A toy bee has a lamp inside its body, and this part lets the light out through the back. It goes in from inside, before the body is closed.

Take the flat seat under the back as zero. The opening there is 8.15 mm along the body and 12.15 mm across it, with corner radii of 3.1 mm, and it narrows upward by 1 degree on each side. The flat seat round it measures 10.6 x 14.6 mm. The back is moulded in ABS. The back's outer skin lies 4.1 mm above the seat at the centre and about 3 mm above it at the two ends of the long side. The part should continue that skin without a step. A wire passes below, so stay within 2 mm under the seat.

Children press on the back with up to 10 N, and the part must not be pushed in. It is used indoors. We need 100,000 a year.

The part must pass light and take a finger's push, so it is moulded in tinted polycarbonate, which is tougher than acrylic.

A plug of 8 x 12 mm fills the opening with 0.08 mm of play on each side. It has the same 1 degree of taper, which also lets it leave the mould. Its top follows the curve of the back.

A solid plug 4 mm high would sink as it cools and dim the light. It is therefore hollow from below, with a 1.3 mm roof and 1.0 mm sides.

A flange 1.0 mm thick reaches 1.1 mm past the plug all round and lies against the seat. It sets the height and gives about 39 mm² for cement. A 10 N press puts 10/39 = 0.26 MPa on that joint, which a solvent cement should hold. The gate sits on the flange's edge, where nobody sees it.

The part in build123d (millimetres):

```python
"""Light window. The brief's zero, the flat seat, lies at z = 14.3 here, and the opening's centre at x = 12, y = 0; x runs along the body, z up."""

import functools
import math
from build123d import *

WALL = 1.3
RIB = 1.0
BODY_ROWS = [(-20.5, 20.0, 15.7, 13.0, 2.3), (-12.5, 18.2, 16.5, 14.2, 2.3), (-4.5, 15.5, 15.8, 14.8, 2.3), (3.5, 14.8, 14.0, 16.4, 2.3),
             (11.5, 15.2, 11.8, 18.4, 2.3), (19.5, 15.6, 10.8, 18.2, 2.3), (26.5, 14.9, 12.2, 15.8, 2.1), (33.5, 12.3, 16.9, 11.0, 1.9)]
CHEST, TAIL, BACK_FULLNESS = 14.7, 8.0, 2.2  # the domes at the two ends
WINDOW_X, WINDOW, WINDOW_Z, WINDOW_FLANGE = 12.0, (8.0, 12.0, 3.0), 14.3, 1.1


def even(rows, count):
    """Rows at even steps, on curves that pass through the given ones and never overshoot them."""
    steps = [math.hypot(b[0] - a[0], max(abs(v - u) for u, v in zip(a[1:4], b[1:4]))) for a, b in zip(rows, rows[1:])]
    rates = [[(v - u) / h for u, v in zip(a, b)] for a, b, h in zip(rows, rows[1:], steps)]
    slopes = [rates[0], *([2 * p * q / (p + q) if p * q > 0 else 0 for p, q in zip(a, b)] for a, b in zip(rates, rates[1:])), rates[-1]]
    out = []
    for i in range(count):
        s, k = i * sum(steps) / (count - 1), 0
        while k < len(steps) - 1 and s > steps[k]:
            s, k = s - steps[k], k + 1
        t, h = s / steps[k], steps[k]
        out.append([(1 + 2 * t) * (1 - t) ** 2 * a + t * (1 - t) ** 2 * h * p + t * t * (3 - 2 * t) * b + t * t * (t - 1) * h * q
                    for a, b, p, q in zip(rows[k], rows[k + 1], slopes[k], slopes[k + 1])])
    return out


def arch(x, half, high, fullness, foot):
    """Half a section of the body, from the seam (or from foot, past it) to its crown, leaning in for draft."""
    points = []
    for k in range(13):
        c, s = math.cos(k * math.pi / 12), math.sin(k * math.pi / 12)
        reach = (abs(c) ** fullness + abs(s) ** fullness) ** (-1 / fullness)
        points.append(Vector(x, half * c * reach * (1 - 0.02 * s), foot + (high - foot) * s * reach))
    ways = [Vector(0, -0.03 * half, way * (high - foot)) * (math.pi / 12) for way in (1, -1)]
    return Wire([Edge.make_spline(points, ways, parameters=list(range(13)), scale=False), Edge.make_line(points[-1], points[0])])


@functools.cache
def hull(side, wall=0.0):
    """The body's skin above (1) or below (-1) the seam; with a wall, the room inside it."""
    rows = []
    for k, row in enumerate(BODY_ROWS):
        a, b = BODY_ROWS[max(k - 1, 0)], BODY_ROWS[min(k + 1, len(BODY_ROWS) - 1)]
        rows.append((row[0], *(row[i] - wall * math.hypot(1, (b[i] - a[i]) / (b[0] - a[0])) for i in (1, 2, 3)), row[4]))
    shares = (0.1, 0.2, 0.3, 0.4, 0.5, 0.6, 0.7, 0.8, 0.87, 0.93, 0.97)

    def dome(row, depth):
        return [(row[0] + depth * math.sqrt(1 - f * f), *(v * f for v in row[1:4]), row[4]) for f in shares]

    rows = even(dome(rows[0], wall - CHEST) + rows + dome(rows[-1], TAIL - wall)[::-1], 30)
    foot = -0.3 * side * bool(wall)
    return Solid.make_loft([arch(x, half, high if side > 0 else -low, BACK_FULLNESS if side > 0 else full, foot) for x, half, low, high, full in rows])


def window_prism(grow, z0, z1):
    with BuildPart() as prism:
        with BuildSketch(Plane((WINDOW_X, 0, z0))):
            RectangleRounded(WINDOW[0] + 2 * grow, WINDOW[1] + 2 * grow, WINDOW[2] + grow)
        extrude(amount=z1 - z0, taper=1)
    return prism.part


@functools.cache
def window_forms():
    with BuildPart() as outside:
        add(hull(1))
        add(window_prism(0, WINDOW_Z - 0.5, 21), mode=Mode.INTERSECT)
        add(window_prism(WINDOW_FLANGE, WINDOW_Z - RIB, WINDOW_Z))
    with BuildPart() as hollow:
        add(hull(1, WALL))
        add(window_prism(-RIB, WINDOW_Z - 2, 21), mode=Mode.INTERSECT)
    return outside.part, hollow.part


outside, hollow = window_forms()
with BuildPart() as window:
    add(outside)
    add(hollow, mode=Mode.SUBTRACT)

result = window.part
```
